A micro servo must rock with the drone's left wing, and this part carries it on the wing's 4 mm shaft. We build five a year.

Datum: the shaft's axis, at the rear face of its bearing. The shaft ends 13.7 mm behind that, and has a cross hole for a 2 mm pin at 6.7 mm. Only the bearing's inner ring, 6 mm across, may be touched.

The servo's output lies 11.2 mm behind and 11.5 mm below, pointing outboard. Its case is 23 x 12 mm, centred 5.5 mm behind the output. Its lugs seat 2.2 mm inboard of the axis, with screws 28 mm apart.

A wing rib rests 9.5 mm above the axis. Its keel lies against a face 1.5 mm outboard, with 2.2 mm tapping screws 7 mm up, at 3.0 and 10.4 mm behind.

The servo's rod pulls fore and aft with up to 55 N, 10 mm outboard and 8 mm below the axis.

Three mountings in different planes, and only five parts a year, suit sintered PA12. Milling would need several set-ups.

A boss 13.25 mm long fits over the shaft and is pinned through. A raised land, 5.8 mm across, meets the bearing, so nothing rubs on the outer ring. The boss grows upward into a block for the rib and its keel.

Below, a cradle 7.5 mm deep wraps the top and both ends of the servo's case. It is open underneath. The opening is 23.4 mm long, 0.2 mm clear at each end, and each end carries a 1.7 mm pilot hole for a lug screw.

The rod's pull is offset from the shaft, so it tries to wrench the cradle off the boss. I fill the boss out to the cradle's full width and put a web 3 mm high in the corner behind it. I estimate 12 MPa there, to be tested. The holes are finished in a jig, as sintered bores are rough.

The part in FreeCAD (millimetres):

```python
"""Left servo base."""

import FreeCAD as App
import Part
from FreeCAD import Vector
from math import atan2, cos, degrees, dist, radians, sin, tan


def polar(length, angle, start=(0, 0)):
    return (start[0] + length * cos(radians(angle)), start[1] + length * sin(radians(angle)))


def heading(a, b):
    return degrees(atan2(b[1] - a[1], b[0] - a[0]))


THIN = 1.5
PIN = 2  # the spring pin through boss and shaft
SLIP = 0.01
PILOT = 1.7
FLANGE = 0.6
REAR = -118.2
REAR_THICK = 3
REAR_FLANGE = REAR - REAR_THICK / 2 - FLANGE  # the rear face of the shaft's bearing
LONG_SHAFT = 4
SHAFT_REAR = -134
BASE_PIN = -127
BASE_BOSS = 9
SERVO_CASE = (23, 12, 16)
SERVO_LUGS = 28
SERVO_OFFSET = 5.5
HORN_TOP = 11.2
FOLD_SERVO, HORN_FACE = (-131.5, -11.5), 9  # x and up of the output; outboard of the horn's face
SERVO_SEAT, CRADLE = HORN_FACE - HORN_TOP, 7.5  # the face that the fold servo's lugs lie on, and the cradle's width behind it
SKIN = 11
KEEL_Y = 1.5
KEEL_DEEP = 5
KEEL_SCREWS = (-123.3, -130.7)

YZ = App.Rotation(Vector(1, 1, 1), 120)  # outline's x along y, its y along z
XZ = App.Rotation(Vector(1, 0, 0), 90)  # outline's y along z, raised towards -y


def figure(runs):
    """A face from its runs of outline in turn: two points are a line, three an arc."""
    edges = []
    for run in runs:
        if dist(run[0], run[-1]) > 1e-6:
            points = [Vector(x, y, 0) for x, y in run]
            edges.append(Part.makeLine(*points) if len(points) == 2 else Part.Arc(*points).toShape())
    return Part.Face(Part.Wire(edges))


def outline(*corners):
    """A polygon; a corner given as (x, y, r) is rounded."""
    bends = []
    for before, (x, y, *r), after in zip(corners[-1:] + corners[:-1], corners, corners[1:] + corners[:1]):
        back, on = heading((x, y), before), heading((x, y), after)
        half = ((on - back + 180) % 360 - 180) / 2
        radius, slope = r[0] if r else 0, radians(abs(half))
        bends.append([polar(radius / tan(slope), back, (x, y)), polar(radius / sin(slope) - radius, back + half, (x, y)), polar(radius / tan(slope), on, (x, y))])
    return figure([run for bend, following in zip(bends, bends[1:] + bends[:1]) for run in (bend, [bend[2], following[0]])])


def barrel(d, start, way, length):
    return Part.makeCylinder(d / 2, length, Vector(*start), Vector(*way))


def raise_(face, low, high, turn=App.Rotation()):
    """Extrudes an outline between two heights over a plane."""
    solid = face.extrude(Vector(0, 0, high - low))
    solid.Placement = App.Placement(turn.multVec(Vector(0, 0, low)), turn)
    return solid


def servo_lugs():
    """A servo's two screws, along its case from the output."""
    return [-SERVO_OFFSET + s * SERVO_LUGS / 2 for s in (1, -1)]


SHAFT_BORE = LONG_SHAFT + SLIP
KEEL_SCREW_Z = SKIN - THIN - KEEL_DEEP / 2


def make_left_servo_base():
    """Pinned to the rear end of the long shaft: carries the fold servo under it and the root rib's keel on top. Its land bears on the bearing's inner ring.
    The boss is filled out to the cradle's whole width, with a web in the corner behind it: the servo rod's 55 N stress them with 12 MPa.
    x points ahead, y outboard and z up, with the shaft's axis on y = z = 0; the brief's datum, the bearing's rear face, lies at x = -120.3."""
    front, (x, z) = REAR_FLANGE - 0.45, FOLD_SERVO
    middle, half, r = x - SERVO_OFFSET, SERVO_CASE[0] / 2 + 0.2, BASE_BOSS / 2
    top, inboard, keel, rear, foot = z + SERVO_CASE[1] / 2 + 0.2, SERVO_SEAT - CRADLE, KEEL_Y - 5.5, middle - 17.5, z - 3

    boss = raise_(outline((inboard, top), (r, top, 3), (r, r, 4), (KEEL_Y, r), (KEEL_Y, SKIN - THIN), (keel, SKIN - THIN), (keel, r - 1, 2), (inboard, 0)), SHAFT_REAR, front, YZ)
    land = barrel(5.8, (front, 0, 0), (1, 0, 0), 0.4)
    cradle = raise_(outline((front, foot, 2.5), (front, 0), (rear, 0, 5), (rear, foot, 2.5), (middle - half, foot), (middle - half, top, 1), (middle + half, top, 1), (middle + half, foot)),
                    -SERVO_SEAT, -inboard, XZ)
    web = raise_(outline((SHAFT_REAR, SERVO_SEAT), (SHAFT_REAR, r - 3), (SHAFT_REAR - 8, SERVO_SEAT)), top, top + 3)
    piece = boss.fuse(land).fuse(cradle).fuse(web).removeSplitter()

    holes = [barrel(SHAFT_BORE, (SHAFT_REAR, 0, 0), (1, 0, 0), REAR - SHAFT_REAR)]
    for along in KEEL_SCREWS:
        holes.append(barrel(PILOT, (along, KEEL_Y, KEEL_SCREW_Z), (0, -1, 0), 5.5))
    holes.append(barrel(PIN, (BASE_PIN, r, 0), (0, -1, 0), r - inboard))
    for lug in servo_lugs():
        holes.append(barrel(PILOT, (x + lug, SERVO_SEAT, z), (0, -1, 0), CRADLE))
    for hole in holes:
        piece = piece.cut(hole)
    return piece.removeSplitter()


result = make_left_servo_base()
Part.show(result)
```
